Two cranks, one at each end of a breaker's camshaft, stretch the closing springs. Each needs a pin that carries the upper end of its spring. The datum is the crank's outer face.
- Crank: steel, 12 mm thick, with a 12 mm through bore. It may be cross-drilled. The pin must neither turn nor work out.
- Spring hanger: a 5 mm plate centred 24 mm out. Its bronze bush has an 11.97 mm bore and a 1.5 mm flange on the outer side. It turns on the pin once per operation and must come off for service.
- Load: the spring pulls square to the pin, with 231 to 1,207 N, for 20,000 operations.
- Room: up to 60 mm out from the crank's face.
- Surroundings: indoors, behind the breaker's cover, greased.
- Quantity: 3,000 a year, the same pin left and right.

The spring pulls 24 mm outside the crank, so the pin works as a short cantilever. At the crank's face it sees 1,207 N × 24 mm = 29 N m. On the 12 mm seat that is 170 MPa, well under the 750 MPa yield of 42CrMo4. The pin is turned from bar and zinc plated.

- The seat is 12.03 mm across, a press fit through the crank's full 12 mm. A 4 mm cross hole at mid-thickness takes a spring pin, so the crank pin can't turn or creep out.
- A 17 mm collar, 21.3 mm long, stops against the crank and sets how far out the hanger runs.
- The 11.92 mm journal gives the bush 0.05 mm to turn. Its 6.9 mm length leaves the 6.5 mm bush 0.4 mm of side play.
- An M8 thread beyond the journal takes a 16 mm washer and a self-locking nut, so the hanger can be removed. The washer tightens against the journal's end and overlaps the bush by 2 mm all round. A bare nut, 13 mm across flats, would hardly catch it.

The model, in build123d:

```python
"""Crank pin. z runs outward along it, and the crank's outer face is at z = 90."""

import math
from build123d import *

ORIGIN = (0, 0)


def polar(centre, radius, angle):
    return (centre[0] + radius * math.cos(math.radians(angle)), centre[1] + radius * math.sin(math.radians(angle)))


RUN = 0.05
TIGHT = 0.03
END_PLAY = 0.2
PITCH = {2.5: 0.45, 3: 0.5, 4: 0.7, 5: 0.8, 6: 1, 8: 1.25, 14: 1.5}  # ISO 261, coarse; M14 fine
EDGE = 0.4
FINE_EDGE = 0.3
MEDIUM_PIN = 4
SHAFT = 12
CAMSHAFT_END = 90
CRANK_WIDE = 12
CRANK_X = CAMSHAFT_END - CRANK_WIDE / 2
SPRING_X = 114
HANGER = 5
HANGER_FLANGE = 1.5
HANGER_PIN = SHAFT - TIGHT - RUN  # a bush closes by its interference
JOURNAL_X = (SPRING_X - HANGER / 2 - END_PLAY, SPRING_X + HANGER / 2 + HANGER_FLANGE + END_PLAY)
STUD_END = 133


def outline(*corners):
    """A face through corners (x, y) or (x, y, radius)."""
    ends = []
    for k, corner in enumerate(corners):
        here = Vector(*corner[:2])
        a, b = ((Vector(*corners[j % len(corners)][:2]) - here).normalized() for j in (k - 1, k + 1))
        if len(corner) == 2:
            ends.append([here])
        else:
            half, r = math.radians(a.get_angle(b)) / 2, corner[2]
            ends.append([here + a * (r / math.tan(half)), here + (a + b).normalized() * (r / math.sin(half) - r), here + b * (r / math.tan(half))])
    with BuildSketch(mode=Mode.PRIVATE) as sketch:
        with BuildLine():
            for before, end in zip(ends[-1:] + ends, ends):
                if (before[-1] - end[0]).length > 1e-6:
                    Line(before[-1], end[0])
                if len(end) == 3:
                    ThreePointArc(*end)
        make_face()
    return sketch.sketch


def discs(d, *places):
    with BuildSketch(mode=Mode.PRIVATE) as sketch:
        with Locations(*(places or [ORIGIN])):
            Circle(d / 2)
    return sketch.sketch


def pad(sketch, start, end, plane=Plane.XY, mode=Mode.ADD):
    extrude(plane.offset(start) * sketch, amount=end - start, dir=plane.z_dir, mode=mode)


def pocket(sketch, start=-400, end=400, plane=Plane.XY):
    pad(sketch, start, end, plane, Mode.SUBTRACT)


def across(angle):
    """A plane through the z axis that faces this way; its sketches run along z."""
    return Plane(origin=(0, 0, 0), x_dir=(0, 0, 1), z_dir=(*polar(ORIGIN, 1, angle), 0))


def cross_hole(d, z, angle=0):
    pocket(discs(d, (z, 0)), plane=across(angle))


def spin(*corners, mode=Mode.ADD):
    revolve(Plane.XZ * outline(*corners), Axis.Z, mode=mode)


def turn(start, *steps, hole=0, edge=EDGE):
    """A round body from start through steps (diameter, end), with its ends and shoulders chamfered."""
    corners, z, sizes = [], start, [0, *[d for d, _ in steps], 0]
    for (d, end), before, after in zip(steps, sizes, sizes[2:]):
        corners += [(d / 2 - edge, z), (d / 2, z + edge)] if d - before > 4 * edge > 0 else [(d / 2, z)]
        corners += [(d / 2, end - edge), (d / 2 - edge, end)] if d - after > 4 * edge > 0 else [(d / 2, end)]
        z = end
    spin((hole / 2, start), *corners, (hole / 2, z))


def threaded_end(d, shoulder, end):
    """A thread with its relief at a shoulder, and a chamfered tip."""
    pitch, way = PITCH[d], math.copysign(1, end - shoulder)
    root, start = d / 2 - 0.8 * pitch, shoulder + 2 * pitch * way
    spin((0, shoulder), (root, shoulder), (root, start), (d / 2, start), (d / 2, end - 0.6 * pitch * way), (d / 2 - 0.6 * pitch, end), (0, end))


with BuildPart() as pin:
    turn(CAMSHAFT_END - CRANK_WIDE, (SHAFT + TIGHT, CAMSHAFT_END), (17, JOURNAL_X[0]), (HANGER_PIN, JOURNAL_X[1]), edge=FINE_EDGE)
    threaded_end(8, JOURNAL_X[1], STUD_END)
    cross_hole(MEDIUM_PIN, CRANK_X)

result = pin.part
```
